- The camera of a drone hangs in a fork. Four of these, two on each side, form the fork's prongs, one 14 mm above the other.
- Datum: the tilt axis, with distances measured aft.
- Front end: a plastic bracket with 6.4 mm bores, open from 39 to 52 mm.
- Rear end: an aluminium block with 6.1 mm bores that start at 88 mm. A cross bar blocks them at 101 mm.
- Load: about 1 kg at the tilt axis, shared by both sides, at up to 14 g in a hard touchdown.
- Every gram here burdens the roll and pan motors.
- Needed: 240 a year.

The bores ask for 6 mm round stock, so what remains is material, wall and length. I use 6061 tube with a 1 mm wall, sawn and anodised. It weighs 2.6 g, against 4.7 g for solid bar.

At 14 g each side carries about 69 N, 88 mm ahead of the rear block. That is 6 N m, which the pair takes as push and pull over its 14 mm spacing: 430 N a rod, or 27 MPa. The 36 mm of free length between bracket and block adds about 37 MPa of local bending. The total is 64 MPa, so even an uneven share between the sides is safe in 6061.

A length of 62 mm fills both bores for 13 mm and ends against the cross bar, which sets the depth. Glued over 13 mm, the joint sees under 2 MPa in shear, so the tube needs no holes or threads.

The model, in build123d:

```python
"""Side rod, along z: z = 0 is its front end, 39 mm aft of the tilt axis, and +z points aft.

TILT_X, CROSS_X and SIDE_ROD_X count aft from a point 41 mm behind the tilt axis.
"""

from build123d import *

TUBE_WALL = 1
TILT_X = -41
ROD_D = 6
CROSS_X = 63
SIDE_ROD_X = (TILT_X + 39, CROSS_X - ROD_D / 2)
CUT = Mode.SUBTRACT


def rod(d, a, b, mode=Mode.ADD):
    """A round boss, or with CUT a hole, from a to b."""
    run = Vector(b) - Vector(a)
    add(Solid.make_cylinder(d / 2, run.length, Plane(a, z_dir=run)), mode=mode)


def holes(d, places, z0, z1):
    add([Solid.make_cylinder(d / 2, z1 - z0, Plane((x, y, z0))) for x, y in places], mode=CUT)


outside = ROD_D
bore = ROD_D - 2 * TUBE_WALL
z0 = 0
z1 = SIDE_ROD_X[1] - SIDE_ROD_X[0]

with BuildPart() as part:
    rod(outside, (0, 0, z0), (0, 0, z1))
    holes(bore, [(0, 0)], z0, z1)

result = part.part
```
